Behind a robot's window, one part has to press the glass onto its seal and carry the camera.

Take the window's centre as datum, in the plane where eight spacers end. M4 studs stand 6.5 mm out of them at (±141, 0), (±70, ±39) and (0, ±39) mm. A soft gasket lies on the glass, whose rear face is 2 mm ahead of the plane; it needs even pressure all round. The view is a slot of 244 × 46 mm with round ends, and must stay free except just below the lens.

The camera weighs 90 g and is 44 wide, 40 high and 30 long. Its lens axis lies 20 mm above its foot and must meet the window's centre. The foot has two M3 threads, 28 mm apart. The lens is 30 mm across and reaches 23 mm ahead of these threads; it mustn't touch the glass. Allow for 10 g shocks. We build 30 a year.

Frame and shelf can be one piece, because the window's opening leaves enough waste for the shelf. I cut a 298 × 94 mm frame from 2 mm 5052 by laser and fold a tongue back out of its opening. No second part or weld is needed.

The opening is 250 × 52 mm, 3 mm clear of the view except below the lens, where the tongue rises 3 mm into it. That leaves rails 21 mm high above and below to press the gasket, with 4.5 mm holes on all eight studs. At 2 mm thick, the frame leaves 4.5 mm of thread for an M4 nut.

The shelf is 48 mm wide and 36 mm deep, with its top 20 mm below the centre, so the lens looks through the middle. Its 3.4 mm holes lie 24 mm back, which keeps the lens 3 mm off the glass. A 10 g shock gives 8.8 N × 24 mm = 212 N·mm, or about 7 MPa at the fold. Powder coating finishes it.

The part in build123d (millimetres):

```python
"""Camera bracket. Presses the glass on its gasket; the tongue from its opening is folded back as the camera's shelf."""

from build123d import *

SPACER_RING = 7
GASKET_HOLE = SPACER_RING - 0.3
CLEAR = {3: 3.4, 4: 4.5, 5: 5.5, 6: 6.6, 8: 9}  # ISO 273 clearance holes
WINDOW_L = 244
WINDOW_H = 46
WINDOW_FRAME = (298, 94)
WINDOW_STUDS = [(s * 141, 0) for s in (-1, 1)] + [(s * 70, v * 39) for s in (-1, 0, 1) for v in (-1, 1)]  # M4 studs, each through a hole in the frame
BRACKET_T, SHELF_W, SHELF_L, SHELF_DROP = 2, 48, 36, 20  # camera shelf
CAMERA_SCREWS = [(s * 14, 24) for s in (-1, 1)]
ON_FLOOR = (Align.CENTER, Align.CENTER, Align.MIN)


def rounded(corners):
    """A face through (x, y) corners; a third number rounds that corner."""
    with BuildSketch(mode=Mode.PRIVATE) as sketch:
        area = sum(a[0] * b[1] - b[0] * a[1] for a, b in zip(corners, corners[1:] + corners[:1]))
        Polygon(*[c[:2] for c in (corners if area > 0 else corners[::-1])], align=None)
        for radius in {c[2] for c in corners if len(c) > 2}:
            spots = [Vector(c[:2]) for c in corners if c[2:] == (radius,)]
            fillet([v for v in sketch.vertices() if any((Vector(v) - p).length < 1e-4 for p in spots)], radius)
    return sketch.sketch


def folds(line, t, r, inner=False):
    """Corners of one face of a folded sheet whose metal lies to the right of the line."""
    ways = [(Vector(b) - Vector(a)).normalized() for a, b in zip(line, line[1:])]
    corners = []
    for point, a, b in zip(line, ways[:1] + ways, ways + ways[-1:]):
        shift = Vector(a.Y + b.Y, -a.X - b.X) / (1 + a.dot(b)) * t * inner
        turn = a.cross(b).Z
        radius = () if abs(turn) < 1e-6 else (r + t * ((turn < 0) != inner),)
        corners.append((point[0] + shift.X, point[1] + shift.Y, *radius))
    return corners


def folded(line, t, r):
    return rounded(folds(line, t, r) + folds(line, t, r, True)[::-1])


def drill(points, d, z0, z1, plane=Plane.XY):
    """Pins for plain holes, to be subtracted from the part that is being built."""
    with BuildPart(mode=Mode.PRIVATE) as pins:
        with Locations(*[plane.location * Pos(x, y, z0) for x, y in points]):
            Cylinder(d / 2, z1 - z0, align=ON_FLOOR)
    return pins.part


def window_blank(hole=GASKET_HOLE):
    with BuildSketch(mode=Mode.PRIVATE) as sketch:
        RectangleRounded(*WINDOW_FRAME, 6)
        with Locations(*WINDOW_STUDS):
            Circle(hole / 2, mode=Mode.SUBTRACT)
    return sketch.sketch


sill = -WINDOW_H / 2 - 3
with BuildPart() as p:
    with BuildSketch():
        add(window_blank(CLEAR[4]))
        SlotOverall(WINDOW_L + 6, WINDOW_H + 6, mode=Mode.SUBTRACT)
    extrude(amount=BRACKET_T)
    with BuildSketch(Plane.YZ):
        add(folded([(-SHELF_DROP, SHELF_L), (-SHELF_DROP, 0), (sill - 1, 0)], BRACKET_T, BRACKET_T))
    extrude(amount=SHELF_W / 2, both=True)
    add(drill(CAMERA_SCREWS, CLEAR[3], SHELF_DROP, SHELF_DROP + BRACKET_T, Plane.XZ), mode=Mode.SUBTRACT)

result = p.part
```
